Close the outboard side of a swinging gear case that carries the right wheel of a floor robot, and give the arm its outer pivot; 100,000 a year, in household dust. From the pivot axis (x rearward, y toward the floor with the wheel hanging, z outboard from the motor's seat), the case's rim is at z 7.5, with 2.2 mm screws at (19.5, 18.8), (53.5, 35.8) and (14, −12). Three gear pins, 2 mm thick and ending at z 13.35, stand at (32.95, 13.88), (22.42, 5.04) and (10.59, 1.87), with gears of tip radius 10.9, 9.4 and 7.9; the output gear, of 11.9, turns at (44.73, 22.75) in a bush 8 mm outside and 2 mm long; all gears end at z 11.4. The pivot turns through 26° in an 8.3 mm saddle, about 1.6 mm thick, from z 17.1 outward, and takes some 17 N when the robot's whole weight is on this wheel.

The cover has to hold four gear axes at exact distances, so all seats belong in one piece. Moulded in ABS, they come from one core and repeat from shot to shot.

The shell has side walls of 1.4 mm and an end wall of 1.5 mm, and follows the gears. Each pin gets a blind 2.04 mm hole in a 4.6 mm boss, whose face at z 11.5 leaves the gears 0.1 mm and takes their thrust. The bush is pressed into a 7.94 mm seat.

The pivot is an 8 mm journal on the same moulding, with an 11 mm shoulder that keeps the arm from shifting outward. Under 17 N the bearing pressure is 17 / (8 × 1.6) = 1.3 MPa, little for a slow swing. It is cored to about 4.7 mm, so the journal's wall is 1.7 mm and does not sink.

The screws stand in deep wells with their heads 1.5 mm above the joint, so short screws reach the case.

The model, in CadQuery:

```python
"""Gear cover right."""

import math
import cadquery as cq

THIN = 1.6
DRAFT = 1
LEAST = 0.6
THIN_R = 0.8
BIG, SMALL = 2.9, 2.2  # thread-forming screws
CLEAR = {BIG: 3.2, SMALL: 2.5}
MODULE = 0.5
PINION, FIRST, SECOND, THIRD, OUTPUT = 13, 30, 36, 42, 46
BOX_T, BOX_H, BOX_SPLIT = 1.5, 14.7, 7.5  # wall, height over all, joint of the wheel's case
GEAR_Z = 3.4
GEAR_L = 8
PIN_D = 2
PIN_L = 12
STUB_BUSH = (5, 8, 2)
CASE_Y = 94.8
CASE_R = 14.5
SLEEVE_R = 15.2
PIVOT_D = 8
TRAIN_ANGLES = (217, 220, 195, 190)  # from each gear to the next, axle first
WHEEL_WELL = (-37, 48.5, 59, 76.4, 97.2, 111.9)  # room for wheel and gear case, from the robot's middle; x: front, step, rear; y: inner, step, outer


def polar(r, angle, about=(0, 0)):
    return about[0] + r * math.cos(math.radians(angle)), about[1] + r * math.sin(math.radians(angle))


def slope(angle):
    return math.tan(math.radians(angle))


def train(teeth, angles):
    """Centres of a gear train, from the output at the origin back to the motor."""
    centres = [(0, 0)]
    for z, angle in zip(teeth, angles):
        centres.append(polar(MODULE * (z + PINION) / 2, angle, centres[-1]))
    return centres


WHEEL_TEETH = (OUTPUT, THIRD, SECOND, FIRST)
WHEEL_TRAIN = train(WHEEL_TEETH, TRAIN_ANGLES)
ARM = [(x - WHEEL_TRAIN[-1][0], y - WHEEL_TRAIN[-1][1]) for x, y in WHEEL_TRAIN]  # the same, from the pivot
CASE_SCREWS = [(19.5, 18.8), polar(15.7, 56, ARM[0]), (14, -12)]
ORIGIN = [(0, 0)]


def belt(circles, inset=0):
    """The outline that runs anticlockwise round circles (x, y, r); a negative r makes a hollow bend."""
    circles = [(x, y, r - inset) for x, y, r in circles]
    runs = []
    for (ax, ay, ra), (bx, by, rb) in zip(circles, circles[1:] + circles[:1]):
        dx, dy = bx - ax, by - ay
        side = math.degrees(math.atan2(dy, dx) - math.acos((ra - rb) / math.hypot(dx, dy)))
        runs.append((polar(ra, side, (ax, ay)), polar(rb, side, (bx, by)), side))
    outline = cq.Workplane("XY", origin=(0, 0, BOX_SPLIT)).moveTo(*runs[-1][1])
    for (x, y, r), (_, _, a0), (end, onward, a1) in zip(circles, runs[-1:] + runs, runs):
        sweep = (a1 - a0) % 360 if r > 0 else -((a0 - a1) % 360)
        outline = outline.threePointArc(polar(r, a0 + sweep / 2, (x, y)), end).lineTo(*onward)
    return outline.close()


def posts(points, d, z0, z1, draft=0):
    """Round bosses, d across at z0, narrowing toward z1."""
    return cq.Workplane("XY", origin=(0, 0, z0)).pushPoints(points).circle(d / 2).extrude(z1 - z0, taper=draft)


def spin(profile, points=ORIGIN):
    """Revolves a profile of (radius, z) about an upright axis at each point."""
    solid = cq.Workplane("XZ").polyline(profile).close().revolve(360, (0, 0), (0, 1)).val()
    return cq.Workplane("XY").pushPoints(points).eachpoint(lambda loc: solid.moved(loc))


def bores(points, d, mouth, floor, lead=0.3):
    """Holes with a lead-in chamfer at their mouth."""
    r = d / 2
    return spin([(0, mouth), (r + lead, mouth), (r, mouth + lead), (r, floor), (0, floor)], points)


def spigot(d, root, tip, lead=0.3):
    """An upright journal or pin, chamfered at its tip."""
    return spin([(0, root), (d / 2, root), (d / 2, tip - lead), (d / 2 - lead, tip), (0, tip)])


def case_plan(inset):
    return belt([(0, 0, SLEEVE_R), (*ARM[2], 13.5), (*ARM[0], CASE_R), (12.3, 22.4, -6)], inset)


def make_gear_cover_right():
    shoulder_z, end = WHEEL_WELL[5] - 0.45 - CASE_Y, WHEEL_WELL[5] + THIN + 0.9 - CASE_Y
    cavity = (
        case_plan(BOX_T - 0.1)
        .extrude(BOX_H - BOX_T - BOX_SPLIT, taper=LEAST)
        .faces(">Z")
        .edges()
        .fillet(THIN_R)
    )
    cover = (
        case_plan(0)
        .extrude(BOX_H - BOX_SPLIT, taper=LEAST)
        .union(posts(ORIGIN, PIVOT_D + 3, BOX_H, shoulder_z))
        .union(spigot(PIVOT_D, shoulder_z, end))
        .cut(cavity)
        .cut(posts(ORIGIN, PIVOT_D - 3, BOX_SPLIT, end - BOX_T, DRAFT))
    )

    # screw posts, with sunk heads
    seat, top = BOX_SPLIT + BOX_T, BOX_H + 0.1
    head_r = 4.6 / 2
    heads = spin([(0, seat), (head_r - (top - seat) * slope(LEAST), seat), (head_r, top), (0, top)], CASE_SCREWS)
    cover = (
        cover.union(posts(CASE_SCREWS, 6.7, BOX_SPLIT, BOX_H, LEAST))
        .cut(heads)
        .cut(posts(CASE_SCREWS, CLEAR[SMALL], 0, BOX_H))
    )

    # thrust bosses and blind holes for the gears' pins, and the stub's bearing
    face = GEAR_Z + GEAR_L + 0.1
    _, outside, length = STUB_BUSH
    return (
        cover.union(posts(ARM[1:4], 4.6, face, BOX_H - 1))
        .cut(bores(ARM[1:4], PIN_D + 0.04, face, (BOX_H + PIN_L + 0.1) / 2))
        .union(posts(ARM[:1], outside + 3, face, BOX_H - 1))
        .cut(bores(ARM[:1], outside - 0.06, face, face + length))
    )


result = make_gear_cover_right()
```
